In a floor lock, a compression spring presses down on a cross sleeve that can rise inside a tube. The part wanted passes the spring's force to the sleeve and limits the rise. Heights are measured from the top of the sleeve in its lowest position.

- Tube bore: 25.8 mm. A fixed steel plate closes it at 28 mm.
- Spring: 24.5 mm outside, 18.1 mm inside, solid at 16 mm. It needs at least 26 mm of length under the plate at rest.
- Sleeve: 12 mm in diameter, lying across the whole bore. After a rise of 6 to 7 mm, the part must meet the plate and stop it.
- The hook of a second spring passes over the middle of the sleeve. It stands 1.7 mm above the sleeve and is 10.2 mm wide there.
- From below, the end of a 25.4 x 19.4 mm tube comes to rest against the part at height 0.
- Load: 590 N. Greased, indoors.
- Quantity: 20,000 a year.

One headed piece in C10C does all three jobs: flange, stem and hook room. Cold heading suits a round part with no undercut at 20,000 a year, and it is zinc plated.

The flange is 25 mm across, which leaves 0.8 mm in the bore, and 1.5 mm thick, so the spring has 26.5 mm. Its flat underside lies on the sleeve on both sides of the hook and also meets the rising tube.

The 16 mm stem stands inside the spring with about 1 mm around it. The part is 21.5 mm high, so the stem meets the plate after 28 - 21.5 = 6.5 mm. The spring is then 20 mm long, 4 mm from solid.

A recess of 13 mm, 2.5 mm deep, clears the hook by 0.8 mm in height. Without it the seat would rest on the hook's wire instead of the sleeve.

The part in CadQuery (millimetres):

```python
"""Spring seat."""

import cadquery as cq

HEIGHT = 146
PLATE_T = 6
UPPER_Z = 106
SLEEVE_D = 12
SEAT_D, SEAT_T, STEM_D, HOOK_ROOM_D, HOOK_ROOM_H, FLOAT = 25, 1.5, 16, 13, 2.5, 6.5
TUBE_TOP = HEIGHT - PLATE_T
SEAT_Z = UPPER_Z + SLEEVE_D / 2
SEAT_H = TUBE_TOP - SEAT_Z - FLOAT

smallest, largest = cq.selectors.RadiusNthSelector(0), cq.selectors.RadiusNthSelector(-1)

# Flange and stem
part = (
    cq.Workplane("XY")
    .circle(SEAT_D / 2)
    .extrude(SEAT_T)
    .faces(">Z")
    .workplane()
    .circle(STEM_D / 2)
    .extrude(SEAT_H - SEAT_T)
)
part = part.edges(smallest).edges("<Z").fillet(0.8)
part = part.faces(">Z").edges().fillet(1)
part = part.edges(largest).fillet(0.4)

# Room for the hook, open at the bottom
room = (
    cq.Workplane("XY")
    .circle(HOOK_ROOM_D / 2)
    .extrude(HOOK_ROOM_H)
    .faces(">Z")
    .edges()
    .fillet(1)
)
part = part.cut(room)

result = part.faces("<Z").edges(smallest).fillet(0.4)
```
